Lab staff set three plate racks on each pod of a robot, and sometimes spill a plate of 30 ml. The pod's top surface must shed it away from the column. Sizes are in mm from the column's axis at bench level.
- A metal seat plate lies below, its top at 167. The racks stand on screws in it, their undersides at 170.5, so they do not load this part.
- Racks: 184 long, 134 wide, centred at radius 375 (0°) and 313 (±27°).
- In each rack's axes, x outward, the seat plate has 11 mm pins at (-83, ±48), M8 screws at (-84, 0) and (84, ±44), and M3 threads at (±54, 0).
- A second pod adjoins along the 45° line.
- Stay between radius 152 and 550.
- Surfaces are wiped with 70% ethanol.
- 300 a year, with no tool above 8,000 euros.

Between seat plate and racks there are 3.5 mm. A 3 mm skin leaves 0.5 mm of that free, so the racks stand on their screws and not on plastic. The M3 screws are countersunk to keep this gap, and the racks hide them.

The part is over 600 mm wide, too large for an injection mould within the tool limit, so it is thermoformed in ABS V0 and drilled afterwards. The sides have 8° of draft and 6 mm edge radii.

The outer edge rolls down on a 55 mm radius, falling 29 mm over the last 33 mm, and leads liquid outward. On the wings the flat top reaches radius 414 mm, beyond the outer racks' √(405² + 67²) = 410 mm.

If the top were level throughout, a spill could run over the inner edge toward the column, as water stands up to about 4 mm deep on level plastic. So the strip inside the racks, which begin at radius 313 - 92 = 221 mm, rises 5 mm toward the column, from radius 215 mm to 165 mm, and leads liquid outward. Under the racks there is no height for a slope, so the top is level there and does not shed a spill: 30 ml stays as a puddle, or seeps through the holes round the pins and screws. What lies there must be wiped up, and spills are still to be tested.

Holes are 13 mm round the 11 mm pins and 9 mm round the M8 screws. This play keeps a sheet of slightly varied size from pushing on them.

CAD program (CadQuery, mm):

```python
"""Deck."""

import math
import cadquery as cq

SIDES = (-1, 1)

SKIN = 3
CLEAR = {2: 2.4, 2.5: 2.9, 3: 3.4, 4: 4.5, 5: 5.5, 6: 6.6, 8: 9}
PIN_D = 12
PIN_SPOTS = [(-83, s * 48) for s in SIDES]
REST_SPOTS = [(-84, 0), (84, -44), (84, 44)]  # three levelling screws carry each rack clear of the deck
POD_R = 153
WING_R = 447
NOSE_R = 523
WING_ANGLE = 45
NOSE_ANGLE = 14
SECTORS = [(WING_R, WING_ANGLE), (NOSE_R, NOSE_ANGLE)]
DECK_Z, RIM_Z, DECK_DRAFT, SEAM = 170, 141, 8, 0.5
ROLL_R, ROLL_IN, ROLL_Z = 55, 50, 118
BANK_IN, BANK_OUT, BANK_H = 165, 215, 5  # inside the racks the top rises toward the column, to keep spills from it
SEAT_ANGLE, INNER_SEAT, OUTER_SEAT = 27, 313, 375
SEATS = [
    cq.Location((0, 0, 0), (0, 0, 1), k * SEAT_ANGLE) * cq.Location((INNER_SEAT if k else OUTER_SEAT, 0, 0))
    for k in (-1, 0, 1)
]


def on_seats(spots):
    """The spots of one seat, repeated at every seat."""
    return [(seat * cq.Location((x, y, 0))).toTuple()[0][:2] for seat in SEATS for x, y in spots]


SEAT_PINS, SEAT_RESTS = on_seats(PIN_SPOTS), on_seats(REST_SPOTS)
DECK_SCREWS = on_seats([(s * 54, 0) for s in SIDES])


def bank_join(edge):
    """Whether an edge is the bank's smooth join to the level top or to its crest, which needs no radius."""
    middle = edge.positionAt(0.5)
    return round(math.hypot(middle.x, middle.y)) in (BANK_IN, BANK_OUT)


def deck_body(wall=0):
    """The deck as a solid, or the room under its skin, running on past the rim."""
    sectors, low, lean = [], RIM_Z - 8, math.tan(math.radians(DECK_DRAFT))
    top, roll = DECK_Z - wall, ROLL_R - wall
    for (r, angle), inner in zip(SECTORS, (POD_R + wall, INNER_SEAT)):

        def outer(z):
            """The point of the rolled edge at a height."""
            return (r - ROLL_IN + math.sqrt(roll**2 - (z - ROLL_Z) ** 2), z)

        crest = top + (BANK_H if inner < BANK_IN else 0)  # only the wings' sector reaches in to the bank
        section = (
            cq.Workplane(cq.Plane(origin=(0, 0, 0), xDir=(0, -1, 0), normal=(-1, 0, 0)))
            .moveTo(inner + (low - RIM_Z) * lean, low)
            .lineTo(inner + (crest - RIM_Z) * lean, crest)
        )
        if crest > top:
            section = section.lineTo(BANK_IN, crest).spline([(BANK_OUT, top)], tangents=[(1, 0), (1, 0)], includeCurrent=True)
        sector = (
            section.lineTo(*outer(top))
            .threePointArc(outer(RIM_Z), outer(low))
            .close()
            .revolve(180, (0, 0, 0), (0, 1, 0))
        )
        for s in SIDES:
            side = (
                cq.Workplane("XY")
                .rect(3000, 3000)
                .extrude(1500)
                .rotate((0, 0, 0), (1, 0, 0), s * (90 + DECK_DRAFT))
                .translate((0, -s * (SEAM + wall), RIM_Z))
                .rotate((0, 0, 0), (0, 0, 1), s * angle)
            )
            sector = sector.intersect(side)
        sectors.append(sector.edges().filter(lambda e: e.Center().z > low + 1 and not bank_join(e)).fillet(6 - wall))
    return sectors[0].union(sectors[1])


above_rim = cq.Workplane("XY", origin=(0, 0, RIM_Z)).rect(1200, 1200).extrude(100)
deck_top = cq.Workplane("XY", origin=(0, 0, DECK_Z))

deck = deck_body().intersect(above_rim).cut(deck_body(SKIN))
deck = deck.copyWorkplane(deck_top).pushPoints(SEAT_PINS).hole(PIN_D + 1)
deck = deck.copyWorkplane(deck_top).pushPoints(SEAT_RESTS).hole(CLEAR[8])
deck = deck.copyWorkplane(deck_top).pushPoints(DECK_SCREWS).cskHole(CLEAR[3], 2 * 1.12 * 3, 90)

result = deck
```
